- Needed: 400 a year, two to a robot, to keep its payload deck from sagging.
- The deck is a 2.5 mm sheet of aluminium 5052. Each stiffener lies across its underside, 60 mm before or behind the middle.
- The deck rests on the heads of rivet nuts in the hull's rims, 1 mm high: two rows 356 mm apart along the sides, each with a nut at the middle and one 215 mm before and behind it, and two nuts at each end. The rest of the rim has only a soft foam gasket. The rims' inner edges are 330 mm apart. The stiffener has to pass between them when the lid is lowered.
- Cables cross below each stiffener, from 19 mm under the deck's underside.
- Load: a 50 kg payload. In the worst case it stands on one foot right over a stiffener, 490 N at mid-span.
- The deck's top is seen and must stay smooth, without holes that let rain in.

With 19 mm of depth and no holes allowed in the deck, I weld a channel to the underside with its open side up. The sheet closes it to a box, which is far stiffer than a flat bar or an open angle of that height. The same alloy and thickness as the deck, 5052 at 2.5 mm, suits the weld. It is laser cut and bent twice.

The channel is 36 mm wide, 18 mm deep and 320 mm long, so each end clears the rim by 5 mm.

Together with the strip of deck above it, the box has about 16,200 mm⁴. The full 490 N at the middle of the 356 mm between the rivet nuts gives 44 N m: about 28 MPa and 0.4 mm of sag. Past the box's ends the deck alone reaches the rivet nuts, the nearest 60 mm along the side, and its own bending there adds to the sag: by up to 1 mm, where the rim stops it, so up to 1.4 mm in all. The highest cables cross near the box's ends, where the squeezed foam on the rim keeps the channel just off them.

The part in CadQuery (millimetres):

```python
"""Lid stiffener. A channel, open side up. Origin: in the plane of its edges."""

import cadquery as cq

LID_T = 2.5
RIB_L = 320
RIB_W = 36
RIB_H = 18


outside = (
    cq.Workplane("XY", origin=(0, 0, -RIB_H))
    .box(RIB_W, RIB_L, RIB_H, centered=(True, True, False))
    .faces("<Z")
    .edges("|Y")
    .fillet(2 * LID_T)
)

inside = (
    cq.Workplane("XY", origin=(0, 0, -RIB_H + LID_T))
    .box(RIB_W - 2 * LID_T, RIB_L, RIB_H - LID_T, centered=(True, True, False))
    .faces("<Z")
    .edges("|Y")
    .fillet(LID_T)
)

rib = outside.cut(inside)

result = rib
```
